To take off a prosthetic leg, the wearer pushes a button inward, and a pawl must move outward, out of a toothed pin. Both are parts of 6 mm rods that slide in parallel, 12 mm apart, one above the other in the same upright plane. A small part has to join them and reverse the motion. The button's rod travels 3 mm with up to 20 N of finger force. The pawl engages by 0.9 mm and must be drawn back at least 1.2 mm, with more force than the finger gives. Both rods have slots 2.6 mm wide whose length can be made to suit, and a 2 mm pin can be set anywhere between them. On the side toward the button's rod, the pawl's rod has a flat 1.2 mm deep, which runs from its outer end to beyond the slot. Water gets in, and the space is greased. 1,500 a year.

A rocker on a pin between the rods reverses the motion, and its arms set the ratio. With 7.5 mm to the button's rod and 4.5 mm to the pawl's, a 3 mm push draws the pawl 1.8 mm, and 20 N becomes 33 N. Equal arms would draw the full 3 mm, which isn't needed, and give no gain in force.

The ends are round lobes, 4 and 6 mm across, so they roll in the rods' slots as the link swings through about 24°. The hub is 5 mm across, with a 2.1 mm hole. The pin's centre is only 1.5 mm from the pawl's round rod, so the hub needs the flat there, and clears it by 0.2 mm.

The long arm is only 2 mm wide. Where it meets the hub it carries 20 N × 5.2 mm on a section modulus of 1 mm³, about 100 MPa. Hard 301 strip, 1.5 mm thick, leaves a wide margin for rough use, and fits the slots loosely. The flat outline is cut by laser, and the pivot hole is drilled and reamed.

The part in build123d (millimetres):

```python
"""Lock link. Rocks on its pin: the stem going in draws the pawl out, with 5/3 of the finger's force."""

from build123d import *

LINK_ARMS = (7.5, 4.5)
LINK_T = 1.5
LINK_HOLE = 2.1
LOBE_D = (4, 6)  # the link's ends, in the stem and in the pawl


def link_outline():
    with BuildSketch() as outline:
        for y, d in ((-LINK_ARMS[0], LOBE_D[0]), (LINK_ARMS[1], LOBE_D[1]), (0, 5)):
            with Locations((0, y)):
                Circle(d / 2)
        Rectangle(2, LINK_ARMS[0], align=(Align.CENTER, Align.MAX))
        Rectangle(3.6, LINK_ARMS[1], align=(Align.CENTER, Align.MIN))
    return outline.sketch


with BuildPart() as link:
    with BuildSketch():
        add(link_outline())
        Circle(LINK_HOLE / 2, mode=Mode.SUBTRACT)
    extrude(amount=LINK_T)

result = link.part
```
